A 30 mm pin, made 29.96 mm for play, joins an arm to a welded head with two side plates, each 10 mm thick and bored 36 mm. The arm's boss between them is 144 mm long, with a ball bearing flush in each end and a sleeve between their inner rings, and the plates stand nominally 150 mm apart, though welding shifts that. A part at each plate must carry the pin, bear on the bearing's inner ring alone, and give an end washer outside the plate something to clamp. It passes about 9 kN from plate to pin. 1,200 a year.

The welded gap varies, so the part shouldn't depend on it. This bush is pressed through the plate from outside, over the pin, until it meets the bearing. The press fit then holds it wherever it stops.

Its 14 mm length is the plate's 10 mm, the 3 mm gap inside and 1 mm left proud. The end washer therefore clamps the bush, and through it the inner ring, and doesn't pull the plates together.

Turned from C45 tube, it is 36.05 mm outside for the 36 mm hole. The bore starts at 30.05 mm and closes toward the pin as the bush goes in, which takes out about half of the play. A 3 mm wall is thin enough to do that, and its face is narrow enough to stay on the inner ring. In the plate, 9,000 / (36 × 10) = 25 MPa is a light load. Chamfers of 0.5 mm lead it in.

The model, in FreeCAD:

```python
"""Main spacer."""

import FreeCAD as App
import Part
from FreeCAD import Vector

spacer_l = 3
main_bearing = (30, 72, 19)
spacer_d, spacer_grip, spacer_proud = 36, 0.05, 1  # pressed through the plates from outside until they meet the bearings, whatever the welded gap
head_t = 10

main_spacer_l = spacer_l + head_t + spacer_proud


def ring(bore, d, length, edge=0.3):
    tube = Part.makeCylinder(d / 2, length).cut(Part.makeCylinder(bore / 2, length))
    rims = [e for e in tube.Edges if isinstance(e.Curve, Part.Circle)]
    return tube.makeChamfer(edge, rims)


length = main_spacer_l

result = ring(main_bearing[0] + spacer_grip, spacer_d + spacer_grip, length, 0.5)
Part.show(result)
```
